Inside a push-in tube port, a springy toothed ring grips the tube, and a soft seal lies below it. This part goes between the two. Datum: its resting shoulder, z = 0.

What it must do:
- Sit in a 10.5 mm pocket, on a shoulder that is open inside 9.54 mm. The seal's top is 0.6 mm below the shoulder.
- Carry the toothed ring's rim, 9.6 to 10.4 mm in diameter, at z = 2.75.
- Stop the teeth when they have rolled 23 degrees downward. Their tips then hang about 1.35 mm below the rim and must touch nothing. The teeth are flat from the rim in to 7.7 mm diameter, where the tips bend down.
- Guide a tube of 5.9 to 6.1 mm.
- Take 15 N through the teeth when the tube is released.

It works at 0 to 60 °C; 80,000 are needed a year.

The load is small: 15 N on the 10.9 mm² top land is 1.4 MPa. Acetal carries that, slides well on the tube and can be injection moulded with every slope in one shot.

The top land runs from 9.6 to 10.3 mm, right under the rim. From its inner edge a cone falls at 23 degrees to 8 mm diameter. The opened teeth lie on this cone, so nothing can bend them further.

Inside the cone the surface drops to a well, 1.6 mm deep at 7.4 mm diameter and 2 mm deep at the bore, which clears the tips. The well's sloping floor also leads the tube into the 6.4 mm bore.

The outside tapers by 0.6 degrees and is chamfered at the bottom to find the pocket. The flat lower face overhangs the shoulder's opening, where the 0.6 mm gap leaves room for a gate mark.

CAD program (CadQuery, mm):

```python
"""Back ring. Carries the claw ring's rim, limits its roll and keeps its teeth off the seal. Origin: middle of the lower face."""

from math import radians, tan
import cadquery as cq

POCKET_LEAD = 0.12                      # chamfer at the lower outer edge, to find the pocket
DRAFT = 0.6                             # degrees
BACK_D, BACK_BORE, BACK_H = 10.3, 6.4, 2.75
FUNNEL_D, ROLL_ANGLE, GUARD_D = 9.6, 23, 8  # the open claws lie on this cone, so that nothing bends them further
WELL_D, WELL_DEPTH, FUNNEL_DEPTH = 7.4, 1.6, 2  # room for their tips, and a lead-in for the tube


def taper(length):
    return length * tan(radians(DRAFT))


r, bore, throat = BACK_D / 2, BACK_BORE / 2, BACK_H - FUNNEL_DEPTH
guard = BACK_H - (FUNNEL_D - GUARD_D) / 2 * tan(radians(ROLL_ANGLE))

result = (
    cq.Workplane("XZ")
    .polyline([
        (bore, 0),
        (r - taper(BACK_H) - POCKET_LEAD, 0),
        (r - taper(BACK_H - POCKET_LEAD), POCKET_LEAD),
        (r, BACK_H),
        (FUNNEL_D / 2, BACK_H),
        (GUARD_D / 2, guard),
        (WELL_D / 2, BACK_H - WELL_DEPTH),
        (bore + taper(throat), throat),
    ])
    .close()
    .revolve(360, (0, 0, 0), (0, 1, 0))
)
```
